- Keeps string, hair and film from winding round a caster's axle, and stops the wheel sideways.
- Datum: the wheel's middle plane, radii from the axle.
- Axle sleeve: fixed, 19.9 mm across, its end 29 out, with a 0.4 mm chamfer. This part must stay on it when the wheel is out of the fork.
- Fork leg: flat face 29 out, clamped against the sleeve's end. The clamping must not depend on this part.
- End washer: turns with the wheel; hole 22 across, with a 0.6 mm chamfer at the outer face to clear this part's bend, flange 36 across, outer face 27.95 out. It needs 0.25 mm of float, and a flat face to run on.
- Rim: turns; a hollow cone, radius 50 at 15 out and 55.7 at 21 out.
- Side thrust 100 N. Wet floors.
- Two per caster, so 200,000 a year.

Only light loads reach this part, so 0.8 mm DC01 sheet is enough. It is blanked with a small hole, domed, the hole plunged to a collar, trimmed and zinc plated.

The collar is 19.8 mm inside and is pressed 0.1 tight onto the sleeve, so sleeve and wheel stay one unit on the bench. It is 4.5 mm long and 21.4 outside, which leaves 0.3 mm to the washer's hole.

Round the collar a flat lies flush with the sleeve's end, out to a radius of about 20 mm. The leg backs most of it, so side thrust passes straight through the sheet, while the nut's force goes through the sleeve. Its inner face is 28.2 out, 0.25 mm from the washer.

Beyond the flat the sheet steps 1.5 mm away from the leg and runs out as a shallow dome to radius 52. There it turns in to 21 mm from the middle, inside the rim's hollow. The remaining gap is about 2.7 mm, and string would have to turn a corner to get in.

CAD program (CadQuery, mm):

```python
"""Thread guard. Its collar is pressed onto the sleeve's end, so that the wheel stays one unit out of the fork. The leg backs it."""

import math

import cadquery as cq

SHEET = 3
FORK_W = 64
GUARD_T = 0.8
GUARD_FLAT_R, GUARD_BEND = 20.5, 3
GUARD_STEP, GUARD_DOME, GUARD_DOME_BEND = (24, 27.5), (38, 27), 100
GUARD_R, GUARD_SHOULDER_Z, GUARD_EDGE_Z = 52, 24.3, 21
COLLAR_L, COLLAR_BEND, PRESS = 4.5, 0.8, 0.1  # the collar is so much tight on the sleeve, in diameter
SLEEVE_D = 19.9
LEG_Y = FORK_W / 2 - SHEET
COLLAR_R = (SLEEVE_D - PRESS) / 2
GUARD_LINE = [(COLLAR_R, LEG_Y - COLLAR_L), (COLLAR_R, LEG_Y, COLLAR_BEND + GUARD_T), (GUARD_FLAT_R, LEG_Y, GUARD_BEND),
              (*GUARD_STEP, GUARD_BEND), (*GUARD_DOME, GUARD_DOME_BEND), (GUARD_R, GUARD_SHOULDER_Z, GUARD_BEND), (GUARD_R, GUARD_EDGE_Z)]


def rounded(corners, offset=0):
    """The ends of the straights in a line through the corners, rounded at each by its own radius, and offset to the right."""
    points = [cq.Vector(c[0], c[1]) for c in corners]
    ways = [(b - a).normalized() for a, b in zip(points, points[1:])]
    shifts = [cq.Vector(w.y, -w.x) * offset for w in ways]
    ends = [points[0] + shifts[0]]
    for i in range(1, len(corners) - 1):
        setback = corners[i][2] * math.tan(ways[i - 1].getAngle(ways[i]) / 2)
        ends.append(points[i] - ways[i - 1] * setback + shifts[i - 1])
        ends.append(points[i] + ways[i] * setback + shifts[i])
    ends.append(points[-1] + shifts[-1])
    return [(p.x, p.y) for p in ends]


corners = GUARD_LINE
thickness = GUARD_T

outer = rounded(corners)
inner = rounded(corners, thickness)[::-1]

profile = cq.Workplane("XZ").moveTo(*outer[0])
for start, end in zip(outer[1:-1:2], outer[2:-1:2]):
    profile = profile.lineTo(*start).tangentArcPoint(end, relative=False)
profile = profile.lineTo(*outer[-1]).lineTo(*inner[0])
for start, end in zip(inner[1:-1:2], inner[2:-1:2]):
    profile = profile.lineTo(*start).tangentArcPoint(end, relative=False)
profile = profile.lineTo(*inner[-1]).close()

result = profile.revolve(360, (0, 0, 0), (0, 1, 0))
```
